Closing a reusable centrifuge bottle by hand, with up to 2.9 N m, and keeping it tight when inverted is this part's job. Measured down from the bottle's rim, the neck has a 28.8 mm bore with a 0.5 mm bevel, and a 33.4 mm outside carrying a single-start right-hand thread. That thread has a 38 mm crest, 4.23 mm pitch and two turns; its lower flank, at 10 degrees, starts 11.5 mm down. The bottle's shoulder lies 16 mm down at 39 mm diameter and falls away outwards. Above the rim there is 8 mm of room, and the outside must pass a 62 mm hole. In the spin the part feels 5,940 g towards the bottle. It is autoclaved at 121 °C, frozen to -40 °C, and washed in detergent, ethanol and bleach. Yearly need: 200,000, at a price that discourages extra pieces.

A separate gasket would cost a piece and a fitting step, so the seal is moulded in: a ring 4 mm deep with a 12 degree taper that wedges into the bore by 0.15 mm a side. Its nose is 27.9 mm across and finds the mouth easily. The ceiling stops 0.6 mm above the rim, so the ring seats first. In the spin a 9 g cap pushes with about 530 N, and the rim can take that at under 4 MPa.

Medical polypropylene stands the steam and chemicals; a copolymer grade is needed for the freezer. It is injection moulded through a gate in a central dimple. The ring's root is 1.6 mm under a 2.3 mm top, against sink.

The bore is 38.4 mm, for 0.4 mm of play, and the 0.95 mm ridge overlaps the neck's thread by 0.75 mm. Eighty shallow ribs on a 44.8 mm skirt give grip, and 1 degree of draft frees them. The ramps at the thread's ends are 4 mm long, which keeps both inside the wall, even under the flutes. At 5 mm they would run right through the skirt, and the upper one would stand 0.2 mm proud of a rib and catch in the mould.

The part in build123d (millimetres):

```python
"""Cap, top up, with z = 0 at the edge of its skirt; when shut, the bottle's rim is at z = 13.4. BOTTLE_H and THREAD_Z count from the bottle's base."""

from math import radians, tan
from build123d import *

BOTTLE_H = 121.7
MOUTH_D, MOUTH_CHAMFER = 28.8, 0.5  # one smooth bore, and the bevel under which the seal ring seats
THREAD_D, PITCH, TURNS = 38, 4.23, 2
THREAD_Z = 110.2  # lower end of the neck's thread, under its crest
LOAD_FLANK = 10
BACK_FLANK = 25
CAP_CREST = 1
THREAD_PLAY = 0.4  # on the diameter
CAP_THREAD_H = 0.95  # as deep as the cap's core lets go
RUN_OUT, RUN_OUT_ANGLE, FOOTING = 4, 30, 0.3  # ramps at the thread's ends, short enough to stay inside the skirt, and how far it stands in its wall
CAP_D, CAP_H, CAP_EDGE_R, CROWN, DRAFT = 44.8, 16, 2, 0.5, 1
BAND_H = 1.8  # smooth band under the ribs
RIBS, RIB_TOP, RIB_H, FLUTE_R, FLUTE_DEPTH = 80, 14, 0.35, 0.5, 0.3
GATE_RING_D, GATE_RING_H, GATE_RING_R = 8.5, 0.4, 0.8
DIMPLE_D, DIMPLE_FLOOR_D, DIMPLE_DEPTH = 4, 2.5, 0.5
CAP_TOP, CEILING_R, LEAD_IN = 2, 0.8, 0.3
SEAL_H, SEAL_ROOT, SEAL_TIP, SEAL_ANGLE, SEAL_R = 4, 1.6, 0.7, 12, 0.3  # tapered seal ring
SQUEEZE = 0.15  # on each side at closing torque: the ring wedges into the mouth and stretches the lip
RIM_GAP = 0.6  # over the rim when shut: the ring seats first, and the rim lands before the lip is overstretched
CAP_BORE = THREAD_D + THREAD_PLAY
CAP_DEPTH = CAP_H - CAP_TOP
CAP_Z = BOTTLE_H + RIM_GAP - CAP_DEPTH
GATE_Z = CAP_H + CROWN + GATE_RING_H
DIMPLE_Z = GATE_Z - DIMPLE_DEPTH
UP = (Align.CENTER, Align.CENTER, Align.MIN)


def slope(angle):
    return tan(radians(angle))


def corner(sketch, r, z):
    return sketch.vertices().sort_by_distance((r, z, 0))[0]


def skirt_r(z):
    """Radius over the cap's ribs."""
    return CAP_D / 2 - z * slope(DRAFT)


def thread(root, crest, width, z):
    """A buttress ridge between two radii, from height z up. The neck's stands outward and bears on its underside; the cap's lies against it."""
    side = 1 if crest > root else -1
    foot = root - side * FOOTING
    load = [(r, (r - THREAD_D / 2) * slope(LOAD_FLANK)) for r in (foot, crest)]
    back = load[1][1] + side * width
    with BuildPart() as ridge:
        with BuildSketch(Plane.XZ) as section:
            Polygon(*load, (crest, back), (foot, back + (crest - foot) * slope(BACK_FLANK)), align=None)
        path = Edge.make_helix(PITCH, PITCH / 4, crest)
        quarter = sweep(path=path, is_frenet=True, mode=Mode.PRIVATE)
        for k in range(4 * TURNS):
            add(Location((0, 0, z + k * PITCH / 4), 90 * k) * quarter)
        for end, way in ((0, -1), (TURNS * PITCH, 1)):
            along = way * (path % 0) - Vector(side * slope(RUN_OUT_ANGLE), 0, 0)
            extrude(Pos(0, 0, z + end) * section.sketch, RUN_OUT, dir=along.normalized())
    return ridge.part


edge, bore, gate = skirt_r(CAP_H) - RIB_H, CAP_BORE / 2, GATE_RING_D / 2
root = MOUTH_D / 2 + SQUEEZE + (RIM_GAP + MOUTH_CHAMFER) * slope(SEAL_ANGLE)
nose, nose_z = root - SEAL_H * slope(SEAL_ANGLE), CAP_DEPTH - SEAL_H
with BuildPart() as cap:
    with BuildSketch(Plane.XZ) as half:
        # Skirt and crowned top
        with BuildLine():
            Polyline((0, CAP_H + CROWN), (0, 0), (skirt_r(0), 0), (skirt_r(RIB_TOP - RIB_H), RIB_TOP - RIB_H),
                     (skirt_r(RIB_TOP) - RIB_H, RIB_TOP), (edge, CAP_H))
            TangentArc((0, CAP_H + CROWN), (edge, CAP_H), tangent=(1, 0))
        make_face()
        fillet(corner(half, edge, CAP_H), CAP_EDGE_R)
        # Ring and dimple round the gate
        Polygon((0, CAP_H), (gate + CROWN, CAP_H), (gate - GATE_RING_H, GATE_Z), (0, GATE_Z), align=None)
        fillet(corner(half, gate - GATE_RING_H, GATE_Z), GATE_RING_R)
        Polygon((0, DIMPLE_Z), (DIMPLE_FLOOR_D / 2, DIMPLE_Z), (DIMPLE_D / 2, GATE_Z), (0, GATE_Z), align=None, mode=Mode.SUBTRACT)
        # Bore
        Polygon((0, 0), (bore + LEAD_IN, 0), (bore, LEAD_IN), (bore, CAP_DEPTH), (0, CAP_DEPTH), align=None, mode=Mode.SUBTRACT)
        fillet(corner(half, bore, CAP_DEPTH), CEILING_R)
        # Seal ring
        ring = [(root - SEAL_ROOT, CAP_DEPTH), (nose - SEAL_TIP, nose_z), (nose, nose_z), (root, CAP_DEPTH)]
        Polygon(*ring, align=None)
        fillet([corner(half, *point) for point in ring], SEAL_R)
    revolve(axis=Axis.Z)
    # Thread
    add(thread(bore, bore - CAP_THREAD_H, CAP_CREST, THREAD_Z - CAP_Z))
    # Flutes between the grip ribs
    with Locations((0, 0, BAND_H)), PolarLocations(skirt_r(BAND_H) - FLUTE_DEPTH + FLUTE_R, RIBS):
        Cylinder(FLUTE_R, CAP_H, rotation=(0, -DRAFT, 0), align=UP, mode=Mode.SUBTRACT)

result = cap.part
```
